- The cross of a robot's ankle: pitch and roll axes meet at right angles in its centre, the datum.
- Pitch: an 11.98 mm steel pin passes right through. A spacer sleeve, 15.5 mm across, bears on each side, 13 mm from the centre.
- Roll: two separate steel trunnions with 12.03 mm spigots, 13.5 mm long, enter from front and rear. Their 15.5 mm collars seat 20 mm from the centre.
- The roll bearings sit on the trunnions, 27.5 mm from the centre.
- The foot's lugs start 22 mm from the centre along the roll axis; the foot's floor passes 32.5 mm below it.
- Worst load: 4 kN through the cross, shared by the two trunnions.
- Indoors, 40 a year.

The collars and sleeves call for flat faces 40 mm apart along the roll axis and 26 mm apart along the pitch axis. A plain block, 40 × 26 × 26 mm, gives them, and its corners clear the foot with ease. It is milled from plate, with two crossing 12 mm bores.

The trunnions are pressed in; the pin slides through, so the foot can be removed. Each spigot ends 6.5 mm from the centre, 0.5 mm short of the pin.

The spigots set the material. Each carries 2 kN at 14.25 mm from the middle of its seat, which is about 12.7 mm long between the chamfers. Direct load and tilting together press the bore's edge with about 100 MPa. 7075-T6 takes that with a good margin, and 7 mm of wall remains round each bore. The four edges along the pitch axis are rounded to 3 mm.

The model, in CadQuery:

```python
"""Ankle block."""

import cadquery as cq

LEAD = 0.4  # lead-in chamfer of bores and shaft ends
ANKLE_BORE = 12
BLOCK = 26
BLOCK_L = 40
BLOCK_R = 3


def seat(d, depth):
    """A bore along Z, centred on the origin, with a lead-in at both mouths."""
    r = d / 2
    h = depth / 2
    return (
        cq.Workplane("XZ")
        .polyline([
            (0, h),
            (0, -h),
            (r + LEAD, -h),
            (r, LEAD - h),
            (r, h - LEAD),
            (r + LEAD, h),
        ])
        .close()
        .revolve(360, (0, 0), (0, 1))
    )


block = (
    cq.Workplane("XY")
    .box(BLOCK_L, BLOCK, BLOCK)
    .edges("|Z")
    .fillet(BLOCK_R)
    .cut(seat(ANKLE_BORE, BLOCK))
    .cut(seat(ANKLE_BORE, BLOCK_L).rotate((0, 0, 0), (0, 1, 0), 90))  # along the roll axis
)

result = block
```
